- Feeds one pole of eight outlets in a row, 16 A in all. Three in each strip, 30,000 a year; one piece should serve every pole, also turned end for end.
- Datum: the rear plane of the contacts' tails; the contacts' centres stand 48.5 apart.
- Tails: 6 wide, each running from 4.2 to 9.7 past its contact's centre along the row. They are joined by spot welding. The plugs' push on the contacts also lands here. A rib of the rear cover runs along behind the contacts' centres to take it, its crest 0.8 behind the datum.
- The conductor's line runs 3 to one side of the contacts' centres, in slots 1.0 wide whose floor is 11.6 behind the datum.
- Copper of another pole crosses over that line, down to 0.8 behind the datum: keep 3 mm away.
- Ends take 6.3 x 0.8 push-on terminals. Their sleeves reach 12.5 past the conductor's end and must stop within 28 of the last contact's centre.

The terminals settle the strip: copper 6.3 x 0.8, whose ends are the tabs themselves. It carries 16 / 5.04 = 3.2 A/mm².

It stands on edge, so it fits the narrow slots. Its upper edge lies 5 behind the datum, which leaves 4.2 to the copper that crosses over it.

Under each contact a foot 5 wide rises and bends over to reach 6 sideways, beneath the contact's middle. Being 0.8 thick, it just lies on the cover's rib, which takes the plugs' push without bending the foot. A toe 4.4 wide runs on along the row, under the tail, to 9.7, where welding electrodes reach it clear of the contact's spring. All eight feet bend on one line, so a press can free and bend each in one stroke. The piece is tinned after welding.

Both ends are alike, with a 1.6 hole for the terminal's dimple and chamfered corners. They stand 11.5 past the end contacts, so a sleeve stops at 24.0.

CAD program (FreeCAD, mm):

```python
"""Bus."""

import math

import FreeCAD as App
import Part
from FreeCAD import Vector

OUTLETS, PITCH = 8, 48.5
LEAF_W = 6.4
TAIL_W = 6
TAIL_L = 5.5
NECK_L = 1
TAIL_END = LEAF_W / 2 + NECK_L + TAIL_L
BUS_W, BUS_T, BUS_R, BUS_DROP, BUS_OFFSET = 6.3, 0.8, 0.8, 5, 3
FOOT_W, FOOT_REACH, TOE_W = 5, BUS_OFFSET + TAIL_W / 2, 4.4
LEAD_OUT = 11.5
TAB_CHAMFER = 1
DETENT_D = 1.6
DETENT_IN = 4.5
BUS_L = (OUTLETS - 1) * PITCH + 2 * LEAD_OUT

strip = Part.makeBox(
    BUS_T, BUS_L, BUS_W, Vector(-BUS_T / 2, -BUS_L / 2, -BUS_DROP - BUS_W)
)
corners = [e for e in strip.Edges if e.BoundBox.XLength > BUS_T / 2]
strip = strip.makeChamfer(TAB_CHAMFER, corners)
for y in (-BUS_L / 2 + DETENT_IN, BUS_L / 2 - DETENT_IN):
    detent = Part.makeCylinder(
        DETENT_D / 2,
        BUS_T + 2,
        Vector(-BUS_T / 2 - 1, y, -BUS_DROP - BUS_W / 2),
        Vector(1, 0, 0),
    )
    strip = strip.cut(detent)

bend_end = BUS_T / 2 + BUS_R
bend_z = -BUS_T - BUS_R
y0 = -FOOT_W / 2


def bend(radius):
    """Quarter arc from the upright to the flat of the foot."""
    d = radius * math.sqrt(0.5)
    return Part.Arc(
        Vector(bend_end - radius, y0, bend_z),
        Vector(bend_end - d, y0, bend_z + d),
        Vector(bend_end, y0, bend_z + radius),
    ).toShape()


flat = Part.makePolygon([
    Vector(bend_end, y0, 0),
    Vector(FOOT_REACH, y0, 0),
    Vector(FOOT_REACH, y0, -BUS_T),
    Vector(bend_end, y0, -BUS_T),
])
upright = Part.makePolygon([
    Vector(BUS_T / 2, y0, bend_z),
    Vector(BUS_T / 2, y0, -BUS_DROP),
    Vector(-BUS_T / 2, y0, -BUS_DROP),
    Vector(-BUS_T / 2, y0, bend_z),
])
profile = Part.Wire([flat, bend(BUS_R), upright, bend(BUS_R + BUS_T)])
foot = Part.Face(profile).extrude(Vector(0, FOOT_W, 0))
toe = Part.makeBox(
    TOE_W, TAIL_END, BUS_T, Vector(FOOT_REACH - TOE_W, -TAIL_END, -BUS_T)
)
foot = foot.fuse(toe).removeSplitter()

feet = [
    foot.translated(Vector(0, (i - (OUTLETS - 1) / 2) * PITCH, 0))
    for i in range(OUTLETS)
]

result = strip.multiFuse(feet).removeSplitter()
Part.show(result)
```
